Two nested compression springs in a robot's balancer push against this plate, which closes the barrel's mouth and also holds the guide of the rod that runs through it. Taking the mouth's face as datum, the barrel has a 266 mm bore 10 mm deep, a 314 mm flange and eight M10 threads on a 290 mm circle; the outer spring (246 mm outside, 24 mm bar) must end 7 mm beyond the face and the inner one (191 mm outside, 19 mm bar) 11 mm beyond it, and both must be kept central. The rod guide has a 56 mm body, and a 100 mm flange on the outside with four M6 screws on an 80 mm circle. The springs' joint force cycles between 14 and 25 kN as the arm moves; 1,500 plates a year.

Every surface that matters here is round and about one axis, so the plate is turned from S355, then drilled, tapped and painted. The threads, and all faces that meet the barrel or the guide, are masked, as their fits have no room for a coat.

A spigot of 265.85 mm, 8 mm long, centres it in the barrel. The 56 mm bore and the spring pockets are turned about the same axis, so the rod guide lines up with the springs.

The springs are held by their outsides in two stepped pockets, 249 and 194 mm across, with 1.5 mm of room a side. The steps put the spring ends 7 and 11 mm beyond the barrel's mouth, as asked. The plate is 30 mm thick overall, which leaves 15 mm behind the outer spring and 11 mm behind the inner.

The flange is 22 mm thick. Eight M10 screws share 25 kN, about 3.1 kN each. The guide's M6 threads go right through the 11 mm centre.

The springs press on the plate with 14 kN even at their slackest, and would throw it off if someone undid the eight M10 screws. So the outer face carries a lasting warning between the guide and the screws: springs under load, open only in a press. It is etched into a stainless steel sign, 80 x 40 x 1 mm, as a sticker could peel off in the guide's grease. Two 3 x 6 mm round-head grooved pins are hammered in to hold it, after painting. Their holes are 6 mm deep where the plate is 15 mm thick, so they stay blind.

CAD program (build123d, mm):

```python
"""Front plate. z = 0 is the spigot's end, inside the barrel; the barrel's mouth is at z = 8, and Z points out of the barrel."""

import math
from collections import namedtuple
from build123d import *

def facing(way, x=0, y=0, z=0):
    """The plane through a point that looks along "+X", "-Y" and so on."""
    normal = [int(way[0] + "1") * (way[1] == axis) for axis in "XYZ"]
    return Plane((x, y, z), x_dir=(0, 1, 0) if way[1] == "X" else (1, 0, 0), z_dir=normal)


def polar(radius, angle):
    return radius * math.cos(math.radians(angle)), radius * math.sin(math.radians(angle))


def bolt_circle(d, count, start=0):
    return [polar(d / 2, start + 360 * k / count) for k in range(count)]


LEAD_IN = 0.5
SEAL_LEAD_IN = (2.15, 5)
PITCH = {4: 0.7, 5: 0.8, 6: 1, 8: 1.25, 10: 1.5, 12: 1.75, 16: 2, 20: 2.5}
TAP_DRILL = {4: 3.3, 5: 4.2, 6: 5, 8: 6.8, 10: 8.5, 12: 10.2, 16: 14, 20: 17.5}
CLEARANCE = {4: 4.5, 5: 5.5, 6: 6.6, 8: 9, 10: 11, 12: 13.5, 16: 17.5, 20: 22}
BARREL_SEAT = 266
BARREL_FLANGE = 314
BARREL_BOLTS = bolt_circle(290, 8, 22.5)
GUIDE_BOLTS = bolt_circle(80, 4, 45)
SIGN_PINS = [(-35, 95), (35, 95)]  # for the sign that warns of the loaded springs
SPRINGS = {"Outer spring": (246, 24, 8.75, 750), "Inner spring": (191, 19, 11.5, 740)}
SPRING_SUNK = 7
SPRING_STEP = 4
(OUTER_OD, OUTER_ID), (INNER_OD, INNER_ID) = ((outside, outside - 2 * wire) for outside, wire, *_ in SPRINGS.values())
FRONT_PLATE = [(BARREL_SEAT - 0.15, 8), (BARREL_FLANGE, 30)], [(OUTER_OD + 3, 8 + SPRING_SUNK), (INNER_OD + 3, 8 + SPRING_SUNK + SPRING_STEP), (56, 30)]
Holes = namedtuple("Holes", "face points d depth thread thread_depth")


def tapped(face, points, thread, depth):
    return Holes(face, points, TAP_DRILL[thread], depth + 3 * PITCH[thread], thread, depth)


def plain(face, points, d, depth):
    return Holes(face, points, d, depth, 0, 0)


def outline(points):
    """A closed sketch through corners (x, y) or (x, y, radius)."""
    face = Face(Wire.make_polygon([p[:2] for p in points]))
    for x, y, radius in (p for p in points if len(p) > 2):
        face = face.fillet_2d(radius, [min(face.vertices(), key=lambda v: math.hypot(v.X - x, v.Y - y))])
    return face


def turned(face, points, mode=Mode.ADD):
    """An outline in (radius, height) revolved about a face's normal."""
    revolve(Plane(face.origin, face.x_dir, -face.y_dir) * outline(points), Axis(face.origin, face.z_dir), mode=mode)


def drill(*rows):
    bits = []
    for row in rows:
        r = row.d / 2
        mouth = [(r, -row.thread_depth), (row.thread / 2, -row.thread_depth), (row.thread / 2, 1)] if row.thread else [(r, 1)]
        with BuildPart(mode=Mode.PRIVATE) as bit:
            turned(Plane.XY, [(0, -row.depth - 0.6 * r), (r, -row.depth), *mouth, (0, 1)])
        bits += [row.face * Pos(*p) * bit.part for p in row.points]
    add(bits, mode=Mode.SUBTRACT)


def contour(steps, lead_in=LEAD_IN, track=None):
    """The half section of a turned piece, with a lead-in on every outer corner that a tool can reach, and a cone at the top of the step that is a seal's track."""
    outside, inside = steps
    sides = []
    for side in (outside, inside if inside and inside[-1][1] == outside[-1][1] else [*inside, (0, outside[-1][1])]):
        sides.append([(d / 2, z) for (d, top), (_, foot) in zip(side, [(0, 0), *side]) for z in (foot, top)])
    corners, points = [Vector(p) for p in sides[0] + sides[1][::-1]], []
    for a, b, c in zip([corners[-1], *corners], corners, [*corners[1:], corners[0]]):
        size = min(lead_in, (b - a).length / 2, (c - b).length / 2)
        outer = (b - a).cross(c - b).Z > 0 and ((b.X, b.Y) in sides[0] or b.X > 7.5 and not 70 < b.Y < outside[-1][1] - 70)
        deep, long = SEAL_LEAD_IN if round(2 * b.X) == track and b.Y > a.Y else (size, size)
        points += [b + (a - b).normalized() * long, b + (c - b).normalized() * deep] if outer else [b]
    return [(round(p.X, 4), round(p.Y, 4)) for p in points]


def drilled(steps, *holes, lead_in=LEAD_IN, track=None):
    with BuildPart() as piece:
        turned(Plane.XY, contour(steps, lead_in, track))
        drill(*holes)
    return piece.part


FRONT_PLATE_HOLES = [plain(facing("+Z", z=30), BARREL_BOLTS, CLEARANCE[10], 23), tapped(facing("+Z", z=30), GUIDE_BOLTS, 6, 14),
                     plain(facing("+Z", z=30), SIGN_PINS, 3, 6)]

result = drilled(FRONT_PLATE, *FRONT_PLATE_HOLES)
```
